This part ends a welded shoulder bracket and carries a folding welding arm. Behind it is a steel tube, 120 x 160 mm with an 8 mm wall, cut at 45° so that its end measures 170 mm wide and 160 mm high. In front, the arm's hub brings a flange 160 mm wide, 144 mm high and 18 mm thick. From the joint's centre, its six M12 screws stand at ±64 mm across and at 0 and ±50 mm in height, and two 8 mm dowels at (-64, 25) and (64, -25). A stop plate is bolted up against the lower edge, 98 mm below centre, by three M10 screws 60 mm apart. The arm bends the joint with 4.5 kN m and, swung aside, twists it with up to 4.1 kN m. Eighty a year, for indoor use.

The joint must be flat, tapped and weldable, so the piece is S235 plate. The outline and pilot holes are laser-cut; the joint face is milled after welding, as the weld pulls it out of flat, and the finished plate is 23 mm thick.

It is 170 mm wide, like the tube's mitred end, and 196 mm high, which leaves 18 mm above and below the tube for the welds and brings the lower edge to the stop plate.

If the hub's flange tips about its edge, the furthest two M12 screws carry 4.5 kN m x 122 / 41,100 mm² = 13.4 kN each, well within an M12 of class 12.9. A 35 mm screw has 17 mm of thread in the plate.

Against the twist, the six screws, tightened to 50 kN each, grip with 0.15 x 300 kN x 75 mm = 3.4 kN m. The two dowels, 69 mm from the centre, take the other 0.7 kN m with 5 kN each, or 100 MPa in shear, which steel pins bear. So the dowels must not be left out.

The three M10 holes enter the lower edge at mid-thickness, 25 mm deep. They leave 6.5 mm of steel on either side and end 17 mm short of the M12 holes.

CAD program (CadQuery, mm):

```python
"""Bracket face, seen from the arm: x runs across and y up from the joint's centre. The tube's side lies on z = 0, the joint face on z = FACE_T."""

import cadquery as cq

BOTH = (-1, 1)
SHOULDER_NECK = 133
FACE_W, FACE_T, FLANGE_H = 170, 23, 196
FLANGE_SCREWS = [(s * 64, k * 50) for s in BOTH for k in (-1, 0, 1)]
FLANGE_DOWELS = [(-64, 25), (64, -25)]
STOP_SCREWS = [(-SHOULDER_NECK - FACE_T / 2, k * 60) for k in (-1, 0, 1)]


def flange(w, h, t, screw_d):
    return (
        cq.Workplane("XY")
        .box(w, h, t, centered=(True, True, False))
        .edges("|Z")
        .fillet(6)
        .faces(">Z")
        .workplane(origin=(0, 0, 0))
        .pushPoints(FLANGE_SCREWS)
        .hole(screw_d)
        .pushPoints(FLANGE_DOWELS)
        .hole(8)
    )


face = (
    flange(FACE_W, FLANGE_H, FACE_T, 12)
    .copyWorkplane(cq.Workplane("XZ", origin=(0, -FLANGE_H / 2, FACE_T / 2)))
    .pushPoints([(u, 0) for _, u in STOP_SCREWS])
    .hole(10, 25)
)

result = face
```
